Four links push up a robot's lifting plate. Each needs a joint under the plate.

Datum: the plate's underside, above the pin's axis.

- Link: 15 mm thick, with an eye of 16 mm radius, whose self-lubricating bronze bush turns on a 16 mm pin; the pin's axis lies 22.5 mm below the plate.
- The pin has 42.3 mm between its head and its clip.
- The link swings from 30° to 66° above the horizontal.
- The plate is 12 mm thick. Its 6.6 mm holes lie 20 mm before and behind the pin and 14.5 mm to either side of the link's middle; M6 x 25 screws come from above.
- Worst load 5.6 kN along the link, at 30°.
- Slow motion, indoors.
- Four per robot: 2,400 a year.

A solid block milled from 6061 bar gives two cheeks whose pin holes are reamed in line. The slot is 16 mm wide, so the link has 0.5 mm on each side. The cheeks are 13 mm thick and fill the pin's grip to 42 mm. At 5.6 kN the pin presses on them with 5,600 / (2 x 13 x 16) = 13 MPa, low enough for bare aluminium with a pin that stands still.

Between plate and pin there is little height. The link's eye takes 16 of the 22.5 mm; 1.5 mm of air leaves a floor only 5 mm thick, too thin for the screws. Their threads therefore run into the cheeks, 16 mm deep, and the block is 56 mm long, which leaves 5 mm of metal beyond them.

The part in build123d (millimetres):

```python
"""Lift clevis."""

import math
from functools import cache
from build123d import *

FORE = (1, 0, 0)
LEFT = (0, 1, 0)
UP = (0, 0, 1)
DOWN = (0, 0, -1)
SIDES, ENDS = (-1, 1), (1, -1)  # right then left; front then rear
PITCH = {3: 0.5, 4: 0.7, 5: 0.8, 6: 1.0, 8: 1.25, 10: 1.5}  # metric coarse threads
LEAD_IN = 0.5  # chamfer at the mouth of a seat
SCREW_Z = 95
LINK_L = 145
LINK_ANGLE = 30
LINK_EYE = 16
PIN_D = 16
CHEEK, FORK = 13, 16
FORK_W = FORK + 2 * CHEEK
CLEVIS_Z = SCREW_Z + LINK_L * math.sin(math.radians(LINK_ANGLE))
CLEVIS_L, CLEVIS_BOLTS = 56, [(i * 20, j * (FORK + CHEEK) / 2) for i in ENDS for j in SIDES]
LIFT_Z = 190
ON, UNDER = (Align.CENTER, Align.CENTER, Align.MIN), (Align.CENTER, Align.CENTER, Align.MAX)


def at(x, y, z, axis=UP, across=None):
    """A place whose z points along axis, and whose x points across."""
    return Plane((x, y, z), x_dir=across or (LEFT if abs(axis[0]) > 0.9 else FORE), z_dir=axis).location


def level(points, z=0.0, axis=UP):
    return [at(x, y, z, axis) for x, y in points]


def holes(places, d, depth):
    with Locations(*places):
        Cylinder(d / 2, depth, align=UNDER, mode=Mode.SUBTRACT)


def tapped(places, d, depth):
    """Blind threads; the core hole runs on by three pitches."""
    holes(places, d, depth)
    holes(places, round(d - PITCH[d] + 0.01, 1), depth + 3 * PITCH[d])


def lead_in(places, d):
    with Locations(*places):
        Cone(d / 2, d / 2 + LEAD_IN, LEAD_IN, align=UNDER, mode=Mode.SUBTRACT)


@cache
def make_lift_clevis():
    """Its face that bears under the lift plate lies on z = 0, and its cheeks stand up."""
    reach = LIFT_Z - CLEVIS_Z
    with BuildPart() as part:
        with BuildSketch():
            RectangleRounded(CLEVIS_L, FORK_W, 3)
        extrude(amount=reach + LINK_EYE)
        with Locations((0, 0, reach - LINK_EYE - 1.5)):
            Box(CLEVIS_L, FORK, 3 * LINK_EYE, align=ON, mode=Mode.SUBTRACT)
        holes([at(0, FORK_W / 2, reach, LEFT)], PIN_D, FORK_W)
        lead_in([at(0, FORK_W / 2, reach, LEFT)], PIN_D)
        tapped(level(CLEVIS_BOLTS, 0, DOWN), 6, 16)
    return part.part


result = make_lift_clevis()
```
